Mechanics open a generator set's doors while the engine runs, so its belt drive has to be shut in. This part covers the front on one side of the engine's centre line; another piece covers the other side.

- Datum: crankshaft centre, x toward this side, z up, depth forward from a flat back plate that is there already.
- Pulley flanges: 178 mm at (0, 0), 148 mm at (0, 300), 73 mm at (215, 330). The last moves up to 24 mm outward to tighten the belt. All end at depth 35 mm.
- A 72 mm rotating spacer runs forward from the pulley at (0, 300) to the fan. A folded cover, 43 mm long, is welded to this part's front and shuts in its side of the spacer as far as the fan's guard.
- A 55 mm coolant hose runs forward past the guard at (200, -20).
- Threaded M8 pillars, 40 mm long, stand on the plate at (70, 110) and (92, 335).
- The plate ends at x = 288 and at z = -103 and 388. Its lower outer corner is cut off straight from (62, -103) to (288, 322).
- It must come off with the fan in place.
- 400 a year.

A shallow tray does it: a front sheet on the two pillars, and a rim folded back to the plate. It is laser-cut and folded from 1.52 mm DC01, since it carries little more than itself.

The front's inside lies at depth 40 mm, 5 mm clear of the pulleys. The rim follows the belt's triangle in four straight folds and keeps about 12 mm from the crankshaft and fan pulleys. Round the small pulley it leaves more, so that about 9 mm remains when the belt is tightened fully.

The side on the centre line has no rim. The tray ends there, half a millimetre short, and cuts the spacer's hole in two. Once its bolts are out it slides sideways, away from the spacer, and the fan stays on. After about 60 mm the rim meets the coolant hose, and the guard is lifted over it on the way out. The hole is 78 mm across, 3 mm clear of the spacer all round.

The model, in CadQuery:

```python
"""Belt guard. x and z are as in the brief; y points forward from the front's outside, so the back plate lies at y = -41.52."""

import cadquery as cq

LIGHT = 1.52
CLEAR = {8: 9}
FAN_RISE = 300
BELT_GUARD_DEEP = 40
BELT_GUARD_BOLTS = [(70, 110), (92, 335)]
TUNNEL = (42, 43)
BELT_GUARD = [(0.5, -103), (62, -103), (288, 322), (288, 388), (0.5, 388)]
Y = cq.Vector(0, 1, 0)


def flange(a, b, back, depth, t):
    """Folds the edge a-b of a sheet that lies toward back, with an inside radius of one thickness."""
    run = b - a
    return (
        cq.Workplane(cq.Plane(origin=a, xDir=back, normal=run.normalized()))
        .moveTo(3 * t, 0)
        .lineTo(2 * t, 0)
        .tangentArcPoint((0, 2 * t), relative=False)
        .lineTo(0, depth)
        .lineTo(t, depth)
        .lineTo(t, 2 * t)
        .tangentArcPoint((2 * t, t), relative=False)
        .lineTo(3 * t, t)
        .close()
        .extrude(run.Length)
    )


rim, e = [cq.Vector(x, 0, z) for x, z in BELT_GUARD], 2 * LIGHT
inward = [(b - a).normalized().cross(Y) for a, b in zip(rim, rim[1:])]
flat = [
    at + (a + b) * (e / (1 + a.dot(b)))
    for at, a, b in zip(rim, inward[:1] + inward, inward + inward[-1:])
]

guard = cq.Workplane("XZ").polyline([(at.x, at.z) for at in flat]).close().extrude(LIGHT)

for a, b, back in zip(flat, flat[1:], inward):
    relief = (b - a).normalized() * LIGHT
    guard = guard.union(
        flange(a - back * e + relief, b - back * e - relief, back, BELT_GUARD_DEEP + LIGHT, LIGHT)
    )

tunnel = cq.Workplane("XZ").center(0, FAN_RISE).circle(TUNNEL[0] - 3).extrude(LIGHT)
bolts = cq.Workplane("XZ").pushPoints(BELT_GUARD_BOLTS).circle(CLEAR[8] / 2).extrude(LIGHT)

result = guard.cut(tunnel).cut(bolts)
```
